A 480 V motor stator has twelve teeth, each wound with 55 turns of 0.6 mm wire. An insulator is needed on each end of its stack, the same piece at both, so 4,000 a year. The stack's end face is the datum: bore 46 mm, teeth 6.4 mm wide, slots from 24.5 to 34.5 mm radius, and two 2.2 mm locating holes at 35.6 mm radius, opposite each other in line with teeth, at 15 and 195 degrees. Slot papers stand 3 mm proud beside the teeth. At one end a 73 mm insulating disc rests 8 mm above the datum; 2.8 mm notches run from its edge in to 33.3 mm radius at 45, 165 and 315 degrees. A ring-shaped circuit board, with 1.8 mm holes at 34.5 mm radius and 45, 165 and 315 degrees, lies 10.5 mm above the datum. The surrounding room is 75.5 mm wide; a 44.8 mm rotor turns inside. At the other end a bearing hub comes to 7 mm from the datum, 44.6 mm wide there and widening at 45 degrees to 49 mm. Windings run hot, up to a 140 °C cut-out.

Thin walls, electrical insulation and heat point to a moulding in flame-retardant PA6 with 30 % glass.

- The 1.5 mm base copies the stack's slots and covers the iron's end face under the wire.
- Each tooth gets a cap 3.8 mm high. Its 0.8 mm edge radius keeps the wire from kinking, and its straight sides stand 3 mm high, level with the slot papers.
- Posts at the bore, 1.3 mm thick and 6.5 mm high to stay clear of the bearing hub, and a rim, 1.4 mm thick and 8 mm high, keep the coils from sliding inward or outward. The disc rests on the rim.
- Pockets 2.2 mm deep under the caps even out the wall and prevent sink marks.
- Three pillars with 1.6 mm pegs carry the board. Their uneven spacing lets it go on one way only. At the other end they stand idle, which saves a second mould.
- Two 2 mm pegs locate the former on the stack. Upright faces above the base have at least 1 degree of draft.

CAD program (CadQuery, mm):

```python
"""Winding former. Insulates one end of the stack. The wire runs over rounded caps, between posts and rim; three pillars carry the board, and their pegs centre it."""

import math
import cadquery as cq

DRAFT = 1
CORE_DRAFT = 2.5
SLOTS = 12
STATOR_BORE, TOOTH_W, SLOT_FROM, SLOT_TO, SLOT_MOUTH, SLOT_R = 46, 6.4, 24.5, 34.5, 2.4, 0.6
TOOTH_AT = 180 / SLOTS
PEG_R = 35.6
PEG_D = 2
PEG_L = 2.5
FORMER_D, FORMER_BORE, FORMER_T, FORMER_H, FORMER_WALL = 73.6, 46.6, 1.5, 8, 1.4
POST_W, POST_H = 6, 6.5
CAP_FROM, CAP_TO, CAP_H, CAP_R, CAP_CORE = 24.2, 34.4, 3.8, 0.8, (6, 3.2, 2.2)  # rounded caps on the teeth, cored from below
PILLARS_AT, PILLAR_FROM, PILLAR_TO, PILLAR_W, PILLAR_H = (45, 165, 315), 33.5, 36.2, 2.4, 10.5  # unevenly spaced, so that disc and board go on one way only
BOARD_PEG_R, BOARD_PEG_D, BOARD_PEG_L = 34.5, 1.6, 2
COIL_FROM = 25.6
COIL_TO = 33.3
SLOTS_AT = [i * 360 / SLOTS for i in range(SLOTS)]
TEETH_AT = [TOOTH_AT + a for a in SLOTS_AT]


def slope(height, angle):
    return height * math.tan(math.radians(angle))


def around(part, angles):
    """Copies of a part on +x, turned about z to the given angles."""
    return cq.Workplane().newObject([part.val().moved(cq.Location((0, 0, 0), (0, 0, 1), a)) for a in angles])


def slot_corners():
    """A winding slot on +x, between teeth with parallel sides."""
    side = lambda x: slope(x, TOOTH_AT) - TOOTH_W / 2 / math.cos(math.radians(TOOTH_AT))
    near, far = SLOT_FROM, SLOT_TO
    return [(near, -side(near)), (far, -side(far)), (far, side(far)), (near, side(near))]


rim, rise = FORMER_D / 2, FORMER_H - FORMER_T

slot = (
    cq.Workplane("XY")
    .polyline(slot_corners())
    .close()
    .extrude(FORMER_T)
    .edges("|Z")
    .fillet(SLOT_R)
    .union(cq.Workplane("XY").center(STATOR_BORE / 2, 0).rect(4, SLOT_MOUTH).extrude(FORMER_T))
)
wall = (
    cq.Workplane("XZ")
    .polyline([(rim, FORMER_T), (rim - slope(rise, DRAFT), FORMER_H), (rim - FORMER_WALL + slope(rise, DRAFT), FORMER_H), (rim - FORMER_WALL, FORMER_T)])
    .close()
    .revolve(360, (0, 0, 0), (0, 1, 0))
)
post = (
    cq.Workplane("XY", origin=((FORMER_BORE + FORMER_WALL) / 2 + 0.05, 0, FORMER_T))
    .rect(FORMER_WALL - 0.1, POST_W)
    .extrude(POST_H - FORMER_T, taper=DRAFT)
)
cap = (
    cq.Workplane("XY", origin=((CAP_FROM + CAP_TO) / 2, 0, FORMER_T))
    .rect(CAP_TO - CAP_FROM, TOOTH_W)
    .extrude(CAP_H - FORMER_T, taper=DRAFT)
    .edges("|X and >Z")
    .fillet(CAP_R)
)
cap_core = (
    cq.Workplane("XY", origin=((COIL_FROM + COIL_TO) / 2, 0, 0))
    .placeSketch(cq.Sketch().rect(*CAP_CORE[:2]).vertices().fillet(0.5))
    .extrude(CAP_CORE[2], taper=DRAFT)
)
pillar = (
    cq.Workplane("XY", origin=((PILLAR_FROM + PILLAR_TO) / 2, 0, FORMER_T))
    .rect(PILLAR_TO - PILLAR_FROM, PILLAR_W)
    .extrude(PILLAR_H - FORMER_T, taper=DRAFT)
)
board_peg = (
    cq.Workplane("XY", origin=(BOARD_PEG_R, 0, PILLAR_H))
    .circle(BOARD_PEG_D / 2)
    .extrude(BOARD_PEG_L, taper=CORE_DRAFT)
)
peg = cq.Workplane(
    obj=cq.Solid.makeCone(PEG_D / 2, PEG_D / 2 - slope(PEG_L, DRAFT), PEG_L, cq.Vector(PEG_R, 0, 0), cq.Vector(0, 0, -1))
)

former = (
    cq.Workplane("XY")
    .circle(rim)
    .circle(FORMER_BORE / 2)
    .extrude(FORMER_T)
    .cut(around(slot, SLOTS_AT))
    .union(wall)
    .edges("%CIRCLE")
    .filter(lambda e: abs(e.Center().z - FORMER_T) < 0.01 and abs(e.radius() - (rim - FORMER_WALL)) < 0.01)
    .fillet(0.4)
    .union(around(post, TEETH_AT))
    .union(around(cap, TEETH_AT))
    .cut(around(cap_core, TEETH_AT))
    .union(around(pillar, PILLARS_AT))
    .union(around(board_peg, PILLARS_AT))
    .union(around(peg, (TOOTH_AT, TOOTH_AT + 180)))
)

result = former
```
